We need the cover that closes the underside of a spraying drone's battery tray. Inside are busbars at 52 V carrying 240 A in hover, and a fused board.

Datum: the middle of the tray's open rim, x across, y to the rear, z up.
- The rim measures 234.6 x 144.6 mm outside, with 11.3 mm corners, and 231.4 x 141.4 mm inside, with 10 mm corners.
- Four bosses end flush with the rim at x = ±104, y = -40 and 58. Each has a 2.9 mm pilot hole for a 3.5 x 13 tapping screw.
- Wires leave through notches in the front wall, which are open at the rim. Behind them, from y = -70.4 to -64.4, stands a foam strip 192 mm long that is 1 mm proud of the rim. The cover must press it shut.

The tray faces down into spray and dust, and is hosed daily. The cover carries only its own weight and the foam's push. It comes off for service. 30,000 a year.

The cover has to shut in live copper, squeeze the foam and come off again. Glass-filled nylon in a V0 grade suits the busbars' neighbourhood, and injection moulding suits a flat part with a lip.

The plate is 2.5 mm thick and starts at 234.6 x 144.6 mm, flush with the tray's rim. Its edge leans 3 degrees for the mould. A lip 2.5 mm high stands inside the rim. At 230.8 x 140.8 mm it leaves 0.3 mm a side, so it locates the cover before the screws go in and makes the joint a step instead of a straight gap. Along the front the lip also presses into the edge of the foam, beyond the 1 mm that the flat plate takes up.

Four plain 4 mm holes over the bosses pass the 3.5 mm screws with play for moulding scatter. The middle stays flat and without ribs, since nothing loads it.

Nothing seals the step along the sides and the rear, so hosing will get some water in, and without a drain the lip would dam it up to 2.5 mm deep, about 75 ml, under the live busbars. Four 8 mm holes inside the lip let it out, two at x = ±104, y = -60 and two at x = ±90, y = 62, clear of the foam and the bosses. Above 5 mm holes, surface tension could hold back some 2 mm of that depth; at 8 mm the water standing in the hole itself is heavy enough to break through. The holes are too small for a finger, and no busbar hangs over them, so a jet from straight below meets the tray's deck first. One that slants by about 45 degrees can still reach a busbar, so the battery must be switched off for hosing.

CAD program (FreeCAD, mm):

```python
"""Tray lid. The origin lies 40 mm above the middle of the tray's rim, so the rim is at z = -40."""

import math
import FreeCAD as App
import Part
from FreeCAD import Vector

Z = Vector(0, 0, 1)


def slope(angle):
    return math.tan(math.radians(angle))


def plate(w, h, r, z):
    """The outline of a plate with round corners, at height z."""
    x, y = w / 2, h / 2
    return Part.Wire([
        Part.makeLine(Vector(x, r - y, z), Vector(x, y - r, z)),
        Part.makeCircle(r, Vector(x - r, y - r, z), Z, 0, 90),
        Part.makeLine(Vector(x - r, y, z), Vector(r - x, y, z)),
        Part.makeCircle(r, Vector(r - x, y - r, z), Z, 90, 180),
        Part.makeLine(Vector(-x, y - r, z), Vector(-x, r - y, z)),
        Part.makeCircle(r, Vector(r - x, r - y, z), Z, 180, 270),
        Part.makeLine(Vector(r - x, -y, z), Vector(x - r, -y, z)),
        Part.makeCircle(r, Vector(x - r, r - y, z), Z, 270, 360),
    ])


def pad(w, h, r, depth, draft, z):
    """A plate that narrows by its draft away from height z."""
    inset = abs(depth) * slope(draft)
    start = plate(w, h, r, z)
    end = plate(w - 2 * inset, h - 2 * inset, r - inset, z + depth)
    return Part.makeLoft([start, end], True, True)


BATTERY = (236, 146, 282)
TRAY_H = 40
TRAY_LID = 2.5
LID_SCREWS = [(x, y) for x in (-104, 104) for y in (-40, 58)]
LID_DRAINS, DRAIN_D = [(s * x, y) for s in (1, -1) for x, y in ((104, -60), (90, 62))], 8  # wide enough that surface tension can't hold the water

w, d, _ = BATTERY
lid = pad(w - 1.4, d - 1.4, 11.3, -TRAY_LID, 3, -TRAY_H)
lid = lid.fuse(pad(w - 5.2, d - 5.2, 9.7, 2.5, 3, -TRAY_H)).removeSplitter()
lid = lid.cut(pad(w - 8.2, d - 8.2, 8.2, -2.5, 3, 2.5 - TRAY_H))
for x, y in LID_SCREWS:
    lid = lid.cut(Part.makeCylinder(4 / 2, TRAY_LID, Vector(x, y, -TRAY_H), -Z))
for x, y in LID_DRAINS:
    lid = lid.cut(Part.makeCylinder(DRAIN_D / 2, TRAY_LID, Vector(x, y, -TRAY_H), -Z))

result = lid.removeSplitter()
Part.show(result)
```
